The base joint of a robot arm has a hollow reducer, with its cables rising through the middle. This gear brings the motor's torque to the reducer's input. Heights count upward from the input's face.

- The input has a 75 mm bore, 4 mm deep, and six M5 threads on a 98 mm circle.
- The pinion has 25 teeth, module 2, 20°, at 108 mm centres. Its teeth span heights −1 to 21 mm. The required ratio is 3.32.
- A 75 × 95 × 10 mm bearing steadies the gear; its inner ring starts at 24 mm. The housing's roof is also at 24 mm.
- A fixed 65 mm tube passes through and is lowered in blind at assembly, toward a seal above.
- Peak torque at the pinion is 28 N m, in both directions, with grease.
- Play at the teeth must stay below 0.1 mm.
- Yearly need: 300.

A ratio of 3.32 on 25 teeth gives 83, and (83 + 25) × 2/2 = 108 mm confirms the centres. The teeth are 20 mm wide, which leaves 4 mm under the roof. Tooth force at peak is 28/0.025 = 1,120 N, or roughly 65 MPa at the root, so hardened and tempered 42CrMo4 is ample. Hobbing it in that state means that no later quench distorts the teeth. Each gear's teeth are thinned by 0.04 mm, for 0.08 mm of play.

A 3 mm spigot centres the gear in the input. Above the teeth, an 80 mm shoulder meets the bearing's inner ring, and the seat is ground to 75.01 mm for a press fit. Spigot and seat are ground in one holding, so they run true to each other.

The screw heads are sunk in the gear's face. The bore is 66.5 mm: 0.75 mm round the tube guides it to the seal.

CAD program (FreeCAD, mm):

```python
"""Centre gear."""

import math

import FreeCAD as App
import Part
from FreeCAD import Vector

LEAD = 0.5  # lead-in chamfer
FIT = 0.04  # comes off a spigot or shaft
CLEAR = 5.5
SPOT = 10  # counterbores and spot faces


def polar(radius, angle):
    return radius * math.cos(math.radians(angle)), radius * math.sin(math.radians(angle))


def ring(circle, count, start=0):
    return [polar(circle / 2, start + 360 * k / count) for k in range(count)]


B6815_BORE = 75
B6815_WIDTH = 10
TUBE_SEAL_BORE = 65
J1_MODULE = 2
GEAR_TEETH = 83
GEAR_WIDE = 20
BACKLASH = 0.04
SPIGOT = 3

TIGHT = 0.01  # k5 bearing seats
GEAR_BOLTS = ring(98, 6)
GEAR_GRIP = 14.5
GEAR_HUB = GEAR_WIDE + 4


def turn():
    """The blank, revolved from its (radius, z) corners."""
    spigot = (B6815_BORE - FIT) / 2
    tip = J1_MODULE * (GEAR_TEETH + 2) / 2
    hub = 80 / 2
    seat = (B6815_BORE + TIGHT) / 2
    bore = (TUBE_SEAL_BORE + 1.5) / 2
    end = GEAR_HUB + B6815_WIDTH
    profile = [
        (spigot - LEAD, -SPIGOT),
        (spigot, -SPIGOT + LEAD),
        (spigot, 0),
        (tip - LEAD, 0),
        (tip, LEAD),
        (tip, GEAR_WIDE - LEAD),
        (tip - LEAD, GEAR_WIDE),
        (hub, GEAR_WIDE),
        (hub, GEAR_HUB - LEAD),
        (hub - LEAD, GEAR_HUB),
        (seat, GEAR_HUB),
        (seat, end - LEAD),
        (seat - LEAD, end),
        (bore + LEAD, end),
        (bore, end - LEAD),
        (bore, -SPIGOT + LEAD),
        (bore + LEAD, -SPIGOT),
    ]
    # Drawn on -x, so that the seam falls in a gap between two teeth
    points = [Vector(-r, 0, z) for r, z in profile]
    face = Part.Face(Part.makePolygon(points + points[:1]))
    return face.revolve(Vector(0, 0, 0), Vector(0, 0, 1), 360)


def spur_outline(teeth, z=0):
    """Involute teeth of 20 degrees, one of them on +x."""
    pitch = J1_MODULE * teeth / 2
    base, root, tip = pitch * math.cos(math.radians(20)), pitch - 1.25 * J1_MODULE, pitch + J1_MODULE

    def involute(r):
        return math.degrees(math.sqrt(max((r / base) ** 2 - 1, 0)) - math.acos(min(base / r, 1)))

    def half(r):
        return math.degrees((math.pi * J1_MODULE - 2 * BACKLASH) / (4 * pitch)) + involute(pitch) - involute(r)

    edges = []
    for k in range(teeth):
        mid, step = 360 * k / teeth, 360 / teeth
        up, down = [[Vector(*polar(r, mid + way * half(r)), z) for r in (root, pitch, tip)] for way in (-1, 1)]
        following = Vector(*polar(root, mid + step - half(root)), z)
        edges += [
            Part.Arc(*up).toShape(),
            Part.LineSegment(up[2], down[2]).toShape(),
            Part.Arc(*down[::-1]).toShape(),
            Part.LineSegment(down[0], following).toShape(),
        ]
    return Part.Face(Part.Wire(edges))


def make_centre_gear():
    gear = turn()

    # Tooth gaps, cut 1 mm past both faces of the gear
    high = GEAR_WIDE + 2
    teeth = spur_outline(GEAR_TEETH, -1).extrude(Vector(0, 0, high))
    gear = gear.cut(Part.makeCylinder(100, high, Vector(0, 0, -1)).cut(teeth))

    # Clearance holes, and a counterbore above each
    for x, y in GEAR_BOLTS:
        gear = gear.cut(Part.makeCylinder(CLEAR / 2, GEAR_GRIP + 2, Vector(x, y, -1)))
        gear = gear.cut(Part.makeCylinder(SPOT / 2, 6, Vector(x, y, GEAR_GRIP)))
    return gear


result = make_centre_gear()
Part.show(result)
```
